Design the pin that supports the free side of a robot's shoulder. A reducer on the far side already locates the arm, so the pin must not push it sideways or endwise.

Zero is the outer face of the cheek plate. The plate is 28 mm thick, with an 80 mm bore and ten M10 threads on a 124 mm circle; its cap seat is 160 mm across. Further in, a self-aligning roller bearing, 50 × 90 × 28 mm, sits in the arm between depths of 44 and 72 mm. Its outer ring is pressed in, and its inner ring should slide on. The load is up to 31 kN across the pin, while the arm swings through 134°. The pin goes in from outside after the arm is mounted. Quantity: 1,500 a year.

Because the reducer sets the arm's place, this pin has to find its centre from the bearing and only then be fixed. Its pilot is 79.4 mm in the 80 mm bore, so it can shift before the screws are tightened. After that the flange's grip holds it: ten M10 at about 35 kN and a friction of 0.15 give 52 kN, against 31 kN.

It is turned from 42CrMo4, and the journal is ground to 49.99 mm for a sliding fit. The shoulder stands at 43 mm, 1 mm short of the bearing, which leaves the arm free endwise. Between pilot and journal a 63 mm neck keeps the pin thick. At the journal's root the stress is 31,000 N × 15 mm / 12,270 mm³ = 38 MPa.

The flange is 17 mm thick, with 10 mm counterbores that sink the screw heads flush.

The model, in build123d:

```python
"""Pivot pin."""

import math
from typing import NamedTuple
from build123d import *

SHOULDER_X, SHOULDER_Z = 305, 740
STOCK = 3
LEAD_IN = 0.8
PUSH = 0.01
LIGHT_PRESS = 0.012
PRESS = 0.02
PITCH = {3: 0.5, 4: 0.7, 5: 0.8, 6: 1, 8: 1.25, 10: 1.5, 12: 1.75, 16: 2}
CLEARANCE = {3: 3.4, 4: 4.5, 5: 5.5, 6: 6.6, 8: 9, 10: 11, 12: 13.5, 16: 17.5}
COUNTERBORE = {4: 8, 5: 10, 6: 11, 8: 15, 10: 18, 12: 20, 16: 26}
FLAT_CORNER = 16


def left(y, x=0, z=0):
    return Plane((x, y, z), (1, 0, 0), (0, 1, 0))


def polar(radius, angle):
    return radius * math.cos(math.radians(angle)), radius * math.sin(math.radians(angle))


def circle(d, count, start=0):
    return [polar(d / 2, start + 360 * k / count) for k in range(count)]


class Seat(NamedTuple):
    """A round face on `floor`, cut from `rise` above it. A fit has a finished wall and a lead-in; `keep` is a spigot left standing."""

    name: str
    floor: Plane
    d: float
    rise: float = STOCK + 1
    fit: bool = False
    keep: float = 0


class Flat(NamedTuple):
    """A face on `floor` within a convex outline."""

    name: str
    floor: Plane
    outline: list
    rise: float = STOCK + 1
    corner: float = FLAT_CORNER


class Undercut(NamedTuple):
    """A circlip's groove in a bore."""

    name: str
    floor: Plane
    d: float
    rise: float


CORD_WIDTH = 3.175
CORD_DEPTH = 1.9


class Channel(NamedTuple):
    """A groove in `face` for an O-ring that is laid along the edge of `outline`, and squeezed by a fifth."""

    name: str
    face: Plane
    outline: Face


class Holes(NamedTuple):
    """Holes down from `face`: tapped if they have a pitch, with a counterbore (d, depth) if one is given."""

    name: str
    face: Plane
    points: list
    d: float
    depth: float
    pitch: float = 0
    through: bool = False
    reamed: bool = False
    counterbore: tuple = ()

    @property
    def drill_d(self):
        return round(self.d - self.pitch - 0.3 * self.reamed + 0.01, 1)

    @property
    def drill_depth(self):
        return self.depth if self.through else self.depth + 2 * self.pitch + 2 * self.reamed


class Slot(NamedTuple):
    """A milled slot with round ends, along x of `face`."""

    name: str
    face: Plane
    width: float
    length: float
    depth: float


def tapped(name, face, points, m, depth, through=False):
    return Holes(name, face, points, m, depth, PITCH[m], through)


class Bolts(NamedTuple):
    """A pattern of ISO 4762 screws. Its face is the joint face and looks toward the heads, which bear `grip` above it, `sunk` below the surface."""

    points: list
    m: int
    length: float
    grip: float
    sunk: float = 0
    face: Plane = Plane.XY

    def on(self, face):
        return self._replace(face=face)

    def places(self):
        return [self.face.offset(self.grip).location * Pos(*point) for point in self.points]

    def tapped(self, name, through=0):
        depth = through or math.ceil(self.length - self.grip + 2 * PITCH[self.m])
        return tapped(name, self.face, self.points, self.m, depth, bool(through))

    def cleared(self, name):
        top = self.grip + self.sunk
        counterbore = (COUNTERBORE[self.m], self.sunk) if self.sunk else ()
        return Holes(name, self.face.offset(top), self.points, CLEARANCE[self.m], top, through=True, counterbore=counterbore)


def cutters(feature):
    if isinstance(feature, Seat):
        wall, spigot, rise = feature.d / 2, feature.keep / 2, feature.rise
        mouth = [(wall, rise - LEAD_IN), (wall + LEAD_IN, rise)] if feature.fit and not spigot else [(wall, rise)]
        nose = [(spigot - LEAD_IN, rise), (spigot, rise - LEAD_IN)] if feature.fit and spigot else [(spigot, rise)]
        return [revolved([(spigot, 0), (wall, 0), *mouth, *nose], feature.floor)]
    if isinstance(feature, Flat):
        return [prism(contour(feature.outline, feature.corner), feature.floor, feature.rise)]
    if isinstance(feature, Undercut):
        return [prism(disc(feature.d), feature.floor, feature.rise)]
    if isinstance(feature, Channel):
        outer, inner = (feature.outline.outer_wire().offset_2d(side * CORD_WIDTH / 2) for side in (1, -1))
        return [prism(Face(outer, [inner]), feature.face.offset(-CORD_DEPTH), CORD_DEPTH + 0.5)]
    if isinstance(feature, Slot):
        return [prism(stadium(feature.length, feature.width), feature.face.offset(-feature.depth), feature.depth + 0.5)]
    wall, floor = feature.d / 2, -feature.drill_depth - feature.through
    steps = [(wall, 0.5)]
    if feature.counterbore:
        steps = [(feature.counterbore[0] / 2, 0.5), (feature.counterbore[0] / 2, -feature.counterbore[1]), (wall, -feature.counterbore[1])]
    if feature.pitch and not feature.through:
        steps += [(wall, -feature.depth), (feature.drill_d / 2, -feature.depth)]
    if feature.reamed:
        steps += [(wall, floor + 0.5), (feature.drill_d / 2, floor + 0.5)]
    hole = revolved([(0, 0.5), *steps, (steps[-1][0], floor), (0, floor)])
    return [feature.face.location * Pos(*point) * hole for point in feature.points]


def machine(features):
    """Cuts the features into the part that is being built: the faces, then the holes."""
    for holes in (False, True):
        if tools := [tool for feature in features if isinstance(feature, Holes) == holes for tool in cutters(feature)]:
            add(tools, mode=Mode.SUBTRACT)


def finished(blank, features):
    with BuildPart() as piece:
        add(blank)
        machine(features)
    return piece.part


def contour(points, radius=0):
    """A sketch through the corners (u, v) or (u, v, radius)."""
    if sum(a[0] * b[1] - a[1] * b[0] for a, b in zip(points, [*points[1:], points[0]])) < 0:
        points = points[::-1]
    with BuildSketch() as sketch:
        Polygon(*[p[:2] for p in points], align=None)
        for u, v, *own in points:
            if corner := (own[0] if own else radius):
                fillet(sketch.vertices().sort_by_distance((u, v, 0))[0], corner)
    return sketch.sketch


def disc(d):
    with BuildSketch() as sketch:
        Circle(d / 2)
    return sketch.sketch


def stadium(length, width):
    with BuildSketch() as sketch:
        SlotOverall(length, width)
    return sketch.sketch


def revolved(profile, plane=Plane.XY):
    """A solid of revolution about the plane's normal, from corners (radius, height) or (radius, height, fillet)."""
    with BuildPart() as solid:
        revolve(Plane.XZ * contour(profile), Axis.Z)
    return solid.part.moved(plane.location)


def chamfered(profile):
    """The corners of a turned profile, where (radius, height, chamfer) has become two."""
    points = []
    for before, corner, after in zip([profile[-1], *profile], profile, [*profile[1:], profile[0]]):
        if len(corner) == 2:
            points.append(corner)
        else:
            points += [tuple(c + (n - c) * corner[2] / math.dist(corner[:2], near[:2]) for c, n in zip(corner[:2], near)) for near in (before, after)]
    return points


def turned(profile):
    return revolved(chamfered(profile))


def prism(outline, plane, height):
    with BuildPart() as solid:
        extrude(plane * outline, height, plane.z_dir)
    return solid.part


class Bearing(NamedTuple):
    """The rings named in `pressed` sit tight. The other one is a push fit, so that no pressing force goes through the balls and they keep their play."""

    name: str
    bore: float
    d: float
    width: float
    grams: int
    pressed: str
    overhang: float = 0  # of the inner ring, on either side
    tighter: float = 0  # in the housing than on the shaft

    @property
    def press(self):
        return PRESS if self.bore > 30 else LIGHT_PRESS

    @property
    def journal(self):
        return (self.bore + (self.press if "inner" in self.pressed else -PUSH)) / 2

    @property
    def seat(self):
        return (self.d + (-self.press - self.tighter if "outer" in self.pressed else PUSH)) / 2


PIVOT_BEARING = Bearing("sealed spherical roller bearing BS2-2210-2RS C3", 50, 90, 28, 700, "outer")  # it aligns itself as the side plate flexes


def race(bearing):
    return bearing.bore / 2 + (4 if "needle" in bearing.name else (bearing.d - bearing.bore) / 6)


SHOULDER = (SHOULDER_X, SHOULDER_Z)
BALANCER_Y, BALANCER_HALF, TRUNNION_GAP, PLATE_THICKNESS = 100, 158, 4, 28
PLATE_Y = BALANCER_Y + BALANCER_HALF + TRUNNION_GAP
PIVOT_FACE, PIVOT_PILOT, PIVOT_CAP = left(PLATE_Y + PLATE_THICKNESS, *SHOULDER), 80, 160
PIVOT_SCREWS = Bolts(circle(124, 10), 10, 25, 7, 10, PIVOT_FACE)
ARM_PARTING = 246


def flanged_pin(cap_d, flange, pilot_d, pilot, bearing, neck=0, beyond=0):
    """The flange seats on z = 0; the pilot, the neck and the bearing's journal follow toward -z."""
    shoulder, fit = -pilot - neck, pilot_d / 2
    tip = shoulder - bearing.width - 2 * bearing.overhang - beyond
    steps = [(race(bearing), shoulder), (race(bearing), -pilot), (fit, -pilot, LEAD_IN)] if neck else [(fit, shoulder, 0.5)]
    return [(0, tip), (bearing.journal, tip, LEAD_IN), (bearing.journal, shoulder), *steps, (fit, 0), (cap_d / 2, 0, 0.5), (cap_d / 2, flange, 2), (0, flange)]


PIVOT_FLOAT, PIVOT_PLAY = 1, 0.6
PIVOT_PIN = flanged_pin(PIVOT_CAP, PIVOT_SCREWS.grip + PIVOT_SCREWS.sunk, PIVOT_PILOT - PIVOT_PLAY, PLATE_THICKNESS, PIVOT_BEARING, PLATE_Y - ARM_PARTING - PIVOT_FLOAT, PIVOT_FLOAT)


def pin_holes(screws, *more):
    return [screws.on(Plane.XY).cleared("screw holes"), *more]


def make_pin(profile, screws, *more):
    return finished(turned(profile), pin_holes(screws, *more))


result = make_pin(PIVOT_PIN, PIVOT_SCREWS)
```
